Inside a robot's elbow, a clamp block holds three plug-and-socket couplers and grips their leads at both ends. The clamp is open at the back and needs a floor.

- Datum: the midpoint between the two fixing screws.
- The clamp is 50 mm wide and 54 long, with 8 mm corners. Its leads run lengthwise, 10 mm apart.
- Behind it is a cast ledge only 10 mm high, measured along the leads, centred on the datum.
- Two M4 × 14 screws, 39 mm apart across the leads, pass clamp and floor into the ledge. Their heads bear 4.5 mm above the clamp's open side.
- The last 6 mm at each end squeeze the 4 mm leads by 0.4 mm.
- Dry, indoors; no sharp edges near the leads.
- Yearly need: 100.

The ledge supports only the middle 10 mm, so the floor must carry the grip on the leads at both ends, 22 mm beyond it. If it bowed, the leads would slip and pull on their contacts.

A 3 mm plate of 5052 is stiff enough. With 20 N on each of three leads, its end moves 60 × 19³/(3 × 70,000 × 112) = 0.02 mm, little against the 0.4 mm of squeeze. It also leaves the screws 14 − 4.5 − 3 = 6.5 mm of thread in the ledge.

The outline repeats the clamp's, 50 × 54 mm with 8 mm corners, so that every groove is closed and nothing stands out to catch a lead. Two 4.5 mm holes let the screws pass.

Laser cut and deburred, it needs no bend and no coating.

The part in CadQuery (millimetres):

```python
"""Coupler plate. The floor of the elbow's clamp."""

import cadquery as cq

CLEAR = {2: 2.4, 2.5: 2.9, 3: 3.4, 4: 4.5, 5: 5.5, 6: 6.6, 8: 9, 10: 11, 12: 13.5, 16: 17.5}
CLAMP = dict(length=54, high=9, grip=6, squeeze=0.4, pitch=10, rim=10, seat=4.5)      # holds couplers, and their leads to both sides
CLAMPED = {"lower arm": ["J6", "J5", "J4", "J3", "bus"], "elbow": ["J6", "J5", "bus"]}     # the leads side by side
LEDGE = dict(y=-17, z=36, t=10, plate=3)                            # in the elbow's back, for the forearm's couplers


def clamp_width(body):
    return len(CLAMPED[body]) * CLAMP["pitch"] + 2 * CLAMP["rim"]


def clamp_screws(body):
    return [(side * (clamp_width(body) - CLAMP["rim"] - 1) / 2, 0) for side in (-1, 1)]


plate = (
    cq.Workplane("XY")
    .rect(clamp_width("elbow"), CLAMP["length"])
    .extrude(LEDGE["plate"])
    .edges("|Z")
    .fillet(CLAMP["rim"] - 2)
    .cut(
        cq.Workplane("XY")
        .pushPoints(clamp_screws("elbow"))
        .circle(CLEAR[4] / 2)
        .extrude(LEDGE["plate"])
    )
)

result = plate
```
